The shoulder of a robot arm is a cast aluminium pipe bend, cut off by a slanted flat seam. Your part closes that cut and completes the bend's outer skin, so that water runs off and nothing catches.

At the seam the skin is an oval of about 315 × 215 mm; carried on, it rises about 65 mm above the seam. Origin is the seam's datum point, x along the oval, which reaches from x = −140 to 176. M6 threads, 12 mm deep, lie at (−56, −82), (−56, 82) and (152, 0). A foam gasket, 1 mm thick when squeezed, lies between, with steel rings at the screws.

Inside, a motor's tail stands up to 33 mm above the seam near (50, 36). Fitters open this for motor service. IP65, with no load but knocks and hosing. Build 800 a year.

The outside is given: the bend's own skin, carried on past the cut. A shape that curves both ways can't be bent from sheet, and moulds for pressing it don't pay at 800 a year, so it is sand-cast in A356 like the shoulder and takes the same paint.

The wall is 5 mm, about the least that fills reliably over 315 mm, and the hollow leaves the motor's tail free. Only the seam face is milled, flat for the gasket.

Three bosses, 18 mm across at the seam and widening upward, join the dome and lead the screws' force straight down onto the steel rings. Each has a 6.6 mm hole and an 11 mm counterbore that stops 5 mm above the milled face. An M6 × 16 screw then reaches 16 − 5 − 1 = 10 mm into its thread. The heads end about level with the skin at its lowest edge, so there is little for a sleeve or hose to catch on.

The part in CadQuery (millimetres):

```python
"""Shoulder cover. z = 0 is its milled face, which lies on the gasket, 1 mm above the shoulder's seam."""

import math
import cadquery as cq

GASKET = 1
STOCK = 2.5
CLEARANCE = 6.6
COUNTERBORE = 11
COVER_WALL = 5
BEND_ROWS = [((-116, -150), (117, -150), 117), ((-117, -138), (120, -113), 119), ((-118, -130), (119, -70), 120), ((-120, -125), (106, -19), 121),
             ((-122, -122), (77, 30), 121), ((-124, -121), (35, 72), 121), ((-127, -121), (-14, 101), 121), ((-132, -121), (-62, 117), 121),
             ((-141, -121), (-105, 121), 121), ((-154, -121), (-142, 121), 121), ((-172, -121), (-172, 121), 121)]
SLANT, OUT = 38, 13
SCREWS = [(-56, -82), (-56, 82), (152, 0)]


def polar(radius, angle):
    return radius * math.cos(math.radians(angle)), radius * math.sin(math.radians(angle))


def loop(points):
    """A smooth closed curve through evenly spread points."""
    edge = cq.Edge.makeSpline(points, periodic=True, parameters=list(range(len(points) + 1)))
    return cq.Wire.assembleEdges([edge])


def bend(wall=0):
    sections = []
    for inner, outer, half in BEND_ROWS:
        a, b = cq.Vector(inner[0], 0, inner[1]), cq.Vector(outer[0], 0, outer[1])
        middle = (a + b) * 0.5
        inward = (a - b).normalized() * ((a - b).Length / 2 - wall)
        turns = [polar(1, angle) for angle in range(0, 360, 20)]
        sections.append(loop([middle + inward * u + cq.Vector(0, (half - wall) * v, 0) for u, v in turns]))
    return cq.Workplane(obj=cq.Solid.makeLoft(sections))


def cover_dome(wall=0, foot=0):
    """What the seam cuts off the link's skin, lying on the seam."""
    above = cq.Workplane("XY", origin=(0, 0, foot)).box(1000, 1000, 300, centered=(True, True, False))
    return (
        bend(wall)
        .rotate((0, 0, 0), (0, 1, 0), SLANT - 90)
        .translate((0, 0, -OUT - GASKET))
        .intersect(above)
    )


def cover_room():
    """The hollow of a cover, less a boss for each screw."""
    room = cover_dome(COVER_WALL, -STOCK)
    for x, y in SCREWS:
        boss = (
            cq.Workplane("XZ", origin=(x, y, 0))
            .polyline([(0, -5), (9, -5), (11, 50), (0, 50)])
            .close()
            .revolve(360, (0, 0), (0, 1))
        )
        room = room.cut(boss)
    return room


lid = cover_dome().cut(cover_room())
lid = (
    lid.copyWorkplane(cq.Workplane("XY", origin=(0, 0, 30)))
    .pushPoints(SCREWS)
    .cboreHole(CLEARANCE, COUNTERBORE, 25, depth=30.5)
)

result = lid
```
